Two of the four rotors on a 45 g toy quadcopter turn clockwise, seen from above. This is their propeller; 400,000 a year.

Datum: top face of the motor can, in mm.

- Shaft: Ø0.8, standing 5 above the datum. The motor's bush, Ø2.5, stands 0.5 high.
- Motor sleeve: its rim stands 1 above the datum, 9 across with a 5.2 opening.
- Diameter: at most 59. Nothing higher than 8.3.
- Folded, neighbouring propellers lie parallel, their centre lines 10.3 apart. They pass over a roof 2.6 above the datum at 9 from the axis, and 3 at 20.
- Lift: 12.2 g each to hover at the rear, with about a fifth in reserve on a low battery. The motor gives 0.7 mN m continuously and 1.2 at its peak, and turns at some 30,000 rpm at full throttle.
- It will hit walls and furniture. Customers replace it themselves and must be able to tell it from the anticlockwise type.

Collisions decide the material: polypropylene bends where a stiffer plastic would snap. The propeller is one injection moulding with two blades, 45 mm across.

The blades are widest, 5.9 mm, at 12 mm from the axis, so folded neighbours clear each other. Their angle falls from about 31° near the hub to 12° near the tip, because the outer parts move faster. The section has 7% camber, a round nose and a 0.3 mm trailing edge. Most of the blade is 0.8 mm thick so that the mould fills, which costs some lift. I estimate 14.5 g on a low battery, to be measured on a thrust stand.

The hub's 0.75 mm bore presses onto the 0.8 mm shaft. It is 3.8 mm deep and ends on a shoulder, which leaves the hub 0.7 mm above the motor's bush. A 0.4 mm vent lets the trapped air out. One raised pip on each blade marks the clockwise type.

The model, in CadQuery:

```python
"""Propeller A. The origin is on its axis, 4.2 above the top face of the motor can.
POD_TOP, MOTOR_TOP, PROP_Z, PROP_BOTTOM and PROP_TOP are heights above the ground on which the quadcopter stands."""

import cadquery as cq

WALL = 1
POD_TOP = 27.7
SHAFT_D = 0.8
SHAFT_LENGTH = 5
MOTOR_TOP = POD_TOP - WALL
PROP_D, PROP_Z = 45, 30.9
BLADE = [(1, 2.6, 1.6, 1), (3, 3.3, 2, 1), (6, 4.6, 2.2, 0.9), (9, 5.5, 2.2, 0.85), (12, 5.9, 2, 0.8), (15, 5.8, 1.7, 0.8), (18, 5.1, 1.3, 0.8), (20.5, 3.7, 0.8, 0.8), (22, 2, 0.3, 0.6), (PROP_D / 2, 0.8, 0.1, 0.4)]  # as thin as the mould fills
BLADE_CAMBER, TRAILING_EDGE = 0.07, 0.3
PROP_HUB_D, PROP_FOOT_D, PROP_BOTTOM, PROP_TOP, PROP_VENT = 3.5, 2.9, 27.9, 33.2, 0.4
PROP_BORE = SHAFT_D - 0.05
PIP_D, PIP_HEIGHT, PIP_PITCH, PIP_RADIUS = 0.9, 0.2, 1.4, 5


def blade_curve(r, width, rise, thickness, side):
    """From the round leading edge to the thin trailing edge of a blade along +x that turns clockwise, seen from above: side is 1 for its back, -1 for its face, 0 for the cambered middle line."""
    arch = BLADE_CAMBER * width
    poles = [(0, 0, 0), (0, 1.2 * arch, 0.62 * thickness), (0.9, 1.4 * arch, 0.68 * thickness), (1, 0, TRAILING_EDGE / 2)]
    return cq.Edge.makeBezier([cq.Vector(r, (share - 0.5) * width, (0.5 - share) * rise + camber + side * half) for share, camber, half in poles])


def blade_section(*row):
    back, face = blade_curve(*row, 1), blade_curve(*row, -1)
    return cq.Wire.assembleEdges([back, cq.Edge.makeLine(back.endPoint(), face.endPoint()), face])


pips = 1

blade = cq.Workplane(obj=cq.Solid.makeLoft([blade_section(*row) for row in BLADE]))
lean = cq.Vector(0, 0.5, 1).normalized()
for r in (PIP_RADIUS + k * PIP_PITCH for k in range(pips)):
    chord = cq.Edge.makeLine(cq.Vector(r, 0, -5), cq.Vector(r, 0, 5)).intersect(blade.val())
    back = max(vertex.Z for vertex in chord.Vertices())
    root = cq.Vector(r, 0, back) - lean * PIP_HEIGHT
    pip = cq.Solid.makeCone((PIP_D + 0.3) / 2, (PIP_D - 0.4) / 2, 2 * PIP_HEIGHT, root, lean)
    blade = blade.union(cq.Workplane(obj=pip))

bottom, top, seat = PROP_BOTTOM - PROP_Z, PROP_TOP - PROP_Z, MOTOR_TOP + SHAFT_LENGTH - PROP_Z
hub = (
    cq.Workplane("XZ")
    .moveTo(PROP_VENT / 2, seat)
    .lineTo(PROP_BORE / 2, seat)
    .lineTo(PROP_BORE / 2, bottom + 0.3)
    .lineTo(PROP_BORE / 2 + 0.2, bottom)
    .lineTo(PROP_FOOT_D / 2, bottom)
    .lineTo(PROP_HUB_D / 2, -1.2)
    .lineTo(PROP_HUB_D / 2, top - 0.7)
    .tangentArcPoint((PROP_HUB_D / 2 - 0.7, top), relative=False)
    .lineTo(PROP_VENT / 2, top)
    .close()
    .revolve(360, (0, 0, 0), (0, 1, 0))
)
rotor = hub.union(blade).union(blade.rotate((0, 0, 0), (0, 0, 1), 180))

result = rotor
```
